Please design the lid of the tilting gearbox on a camera head, 600 a year, for dusty indoor use. It carries no load.

Take the middle of the housing's top face as datum, x front to rear, y to the left. The face is 43.2 mm along x and 42.8 mm along y. Its opening is 33 x 31.2 mm with 6.2 mm corners, widened along x to 37.6 mm within y ±8, and M3 threads lie at x ±18.7, y ±18.5.

Inside, a 36 mm wheel, 5 mm thick and centred on y 0, rises 4.2 mm above the face. A sensor with its screws rises 6 mm, within x ±11.5 and y 6 to 19.6.

Outside, a yoke swings about the y-direction axis 13.8 mm below the face, from 39° rearward to 85° forward. A bolt head on it, 11 mm wide at y 0, sweeps at a radius of 29.5 mm. The yoke's arms run at y ±22.7.

The bolt head's sweep shapes the outside. The sensor needs 6 mm of height, so I make the lid 8 mm high with a 1.6 mm roof, which leaves 0.4 mm above its screws. Square front and rear edges would then lie 30.7 mm from the tilt axis and foul the bolt head at 29.5 mm. Rounded to R6 they reach only 28.2 mm.

It is milled from 6061-T6 flat bar: hollowed from below, then turned over for the rounded edges and the screw notches, and anodised black. At this volume a moulding or casting tool isn't worth it.

A 1 mm lip with 0.25 mm play locates the lid in the opening. The hollow widens on the left into a niche for the sensor, leaving a 1.5 mm side wall. The screws sit in open corner notches, 1.7 mm above the joint, so their heads stay low and a key reaches them from above.

The part in CadQuery (millimetres):

```python
"""Tilt cover."""

import math
import cadquery as cq

BREAK = 0.3  # broken edges and lead-ins
CLEAR = {2: 2.2, 2.5: 2.9, 3: 3.4, 4: 4.5, 5: 5.5, 6.35: 6.6}  # clearance drills
DEPTH = 43.2
REAR = DEPTH / 2
POCKET_X, POCKET_SIDE, POCKET_R = 16.5, 15.6, 6.2  # from the wheel's centre to the walls
COVER_SCREW_INSET = 2.9
TILT_WIDTH = 42.8
TILT_SIDE = TILT_WIDTH / 2
COVER_HEIGHT, COVER_R = 8, 6
COVER_SEAT = 1.7
COVER_NOTCH = 6.3
COVER_ROOF, COVER_LIP, COVER_LIP_WALL, COVER_PLAY = 1.6, 1, 1.2, 0.25
COVER_SCREWS = [(a * (REAR - COVER_SCREW_INSET), b * (TILT_SIDE - COVER_SCREW_INSET)) for a in (-1, 1) for b in (-1, 1)]
NICHE_X, NICHE_IN, NICHE_OUT, NICHE_R = 13.5, 9, 19.9, 2.2  # the sensor's room


def rounded_block(width, length, radius, bottom, height, y=0):
    """A block with rounded upright edges, standing on the height bottom."""
    return (
        cq.Workplane("XY", origin=(0, y, bottom))
        .rect(width, length)
        .extrude(height)
        .edges("|Z")
        .fillet(radius)
    )


cover = (
    cq.Workplane("XY")
    .box(DEPTH, TILT_WIDTH, COVER_HEIGHT, centered=(True, True, False))
    .edges("|Y and >Z")
    .fillet(COVER_R)
    .faces("<Z")
    .edges()
    .chamfer(BREAK)
)

# locates the cover in the housing
lip_x, lip_side, lip_r = POCKET_X - COVER_PLAY, POCKET_SIDE - COVER_PLAY, POCKET_R - COVER_PLAY
lip = rounded_block(2 * lip_x, 2 * lip_side, lip_r, -COVER_LIP, COVER_LIP).faces("<Z").edges().chamfer(BREAK)
cover = cover.union(lip)

room = COVER_LIP + COVER_HEIGHT - COVER_ROOF
pocket = rounded_block(
    2 * (lip_x - COVER_LIP_WALL), 2 * (lip_side - COVER_LIP_WALL), lip_r - COVER_LIP_WALL, -COVER_LIP, room
)
niche = rounded_block(
    2 * NICHE_X, NICHE_OUT - NICHE_IN, NICHE_R, -COVER_LIP, room, y=(NICHE_IN + NICHE_OUT) / 2
)
cover = cover.cut(pocket.union(niche))

for x, y in COVER_SCREWS:
    notch = (
        cq.Workplane("XY", origin=(0, 0, COVER_SEAT))
        .center(x + math.copysign(COVER_NOTCH, x), y + math.copysign(COVER_NOTCH, y))
        .slot2D(2 * math.hypot(COVER_NOTCH, COVER_NOTCH) + COVER_NOTCH, COVER_NOTCH, math.copysign(45, x * y))
        .extrude(COVER_HEIGHT)
    )
    cover = cover.cut(notch)

screw_holes = cq.Workplane("XY").pushPoints(COVER_SCREWS).circle(CLEAR[3] / 2).extrude(COVER_SEAT)
cover = cover.cut(screw_holes)

result = cover
```
